Cables are drawn into the hollow beam of a router gantry through three round openings in its rear wall. When the machine is wired, these have to be closed against wood dust, and still be easy to open for a new cable.

The openings are 50 mm across and lie in a level row at 56 mm pitch. Take the middle one's centre as datum. Round them are four M5 threads, 89 mm to each side and 34 mm above and below. The wall is flat for 64 mm below the datum and further above.

One spare cable may be led out later through the middle opening. For that the cover carries a bought blind grommet, which snaps into a 36 mm hole in sheet about 2 mm thick.

There is no load. 300 a year.

This is a lid with nothing to carry, so a flat plate is enough. The grommet wants sheet of about 2 mm, and 1.9 mm DC01 suits it. Laser cutting gives the outline and all the holes in one go, with no bends.

The plate is 200 x 90 with 5 mm corners. That puts 11 between each screw's centre and the edges. It overlaps the outer openings by 19 at the ends and by 20 above and below, so dust has no direct way in. It stays on the flat part of the wall.

The 36 mm hole is in the centre. The grommet's rear bead then stands inside the 50 mm opening and does not touch the wall, so the plate lies flat. Four 5.5 holes pass the M5 screws.

The part in FreeCAD (millimetres):

```python
"""Cable hatch."""

import FreeCAD as App
import Part
from FreeCAD import Vector

SHEET = 1.9
CLEAR = {3: 3.4, 4: 4.5, 5: 5.5, 6: 6.6, 8: 9, 10: 11, 12: 13.5}
SIDES = (1, -1)  # the two signs, across and up
HATCH = (200, 90)
GROMMET_HOLE = 36


def square(across, up=None):
    return [(i * across / 2, j * (up or across) / 2) for i in SIDES for j in SIDES]


def holes(work, spots, d, depth):
    """Holes that run from each spot into the work."""
    return work.cut([Part.makeCylinder(d / 2, depth, spot, Vector(0, 0, -1)) for spot in spots])


HATCH_SCREWS = [Vector(u, v, SHEET) for u, v in square(HATCH[0] - 22, HATCH[1] - 22)]


def make_hatch():
    cover = Part.makeBox(*HATCH, SHEET, Vector(-HATCH[0] / 2, -HATCH[1] / 2, 0))
    corners = [e for e in cover.Edges if e.BoundBox.ZLength > SHEET / 2]
    cover = cover.makeFillet(5, corners)
    return holes(cover, HATCH_SCREWS, CLEAR[5], SHEET)


cover = make_hatch()
cover = holes(cover, [Vector(0, 0, SHEET)], GROMMET_HOLE, SHEET)

result = cover
Part.show(result)
```
